Please design the small bearing piece that keeps a trunnion's end off the floor of its bearing cup, in a van's universal joint.

Taking the cup's floor as zero, the trunnion's end face stands 1.01 mm above it. The cup is held by a snap ring, picked at assembly from thicknesses in steps of 0.01 mm to set the end play. That face is 14.95 mm across, with a 7 mm grease pocket open at its centre. The floor's raised land is 14 mm across, and the cup's bore is 21 mm. A ring of 2.5 mm needles surrounds the trunnion, and this piece also stops their ends.

Grease is thrown out of the pocket as the shaft spins and has to reach the needles. The trunnion rocks by up to 6 degrees either way, once a turn, at up to 4,000 rpm. End loads are light. Temperature runs from -30 to 90 °C, with no regreasing. It is dropped in by hand, so either side may face up. We use 160,000 a year.

Light end load, constant rocking and 160,000 pieces a year suit an injection-moulded washer in PA6 with 30% glass. It won't score the trunnion, and it needs no machining.

It is 1 mm thick, which leaves 0.01 mm at this end of the cross. The moulded thickness may stray by 0.05 mm either way, which the choice of snap ring takes up. The 20 mm diameter drops freely into the 21 mm bore and still covers most of each needle's end. The 7 mm hole matches the grease pocket.

Four radial channels, 0.2 mm deep, lead grease from the hole to the rim. Both faces have them, so it works either way up. One set is turned by 45 degrees against the other, so no two channels lie back to back and at least 0.8 mm of wall remains. They are open along the mould's pull. The gate is on the rim, clear of the rubbing faces.

CAD program (CadQuery, mm):

```python
"""Thrust washer. Channels on both faces, so that it works either way up."""

import cadquery as cq

WASHER_D, WASHER_HOLE, WASHER_T = 20, 7, 1
CHANNEL_R, CHANNEL_DEPTH, CHANNELS = 1.5, 0.2, 4  # grease channels of the washer

washer = cq.Workplane("XY").circle(WASHER_D / 2).circle(WASHER_HOLE / 2).extrude(WASHER_T)

for z, start in ((CHANNEL_DEPTH - CHANNEL_R, 0), (WASHER_T - CHANNEL_DEPTH + CHANNEL_R, 180 / CHANNELS)):
    channel = cq.Workplane("YZ", origin=(0, 0, z)).circle(CHANNEL_R).extrude(WASHER_D)
    for i in range(CHANNELS):
        washer = washer.cut(channel.rotate((0, 0, 0), (0, 0, 1), start + i * 360 / CHANNELS))

result = washer
```
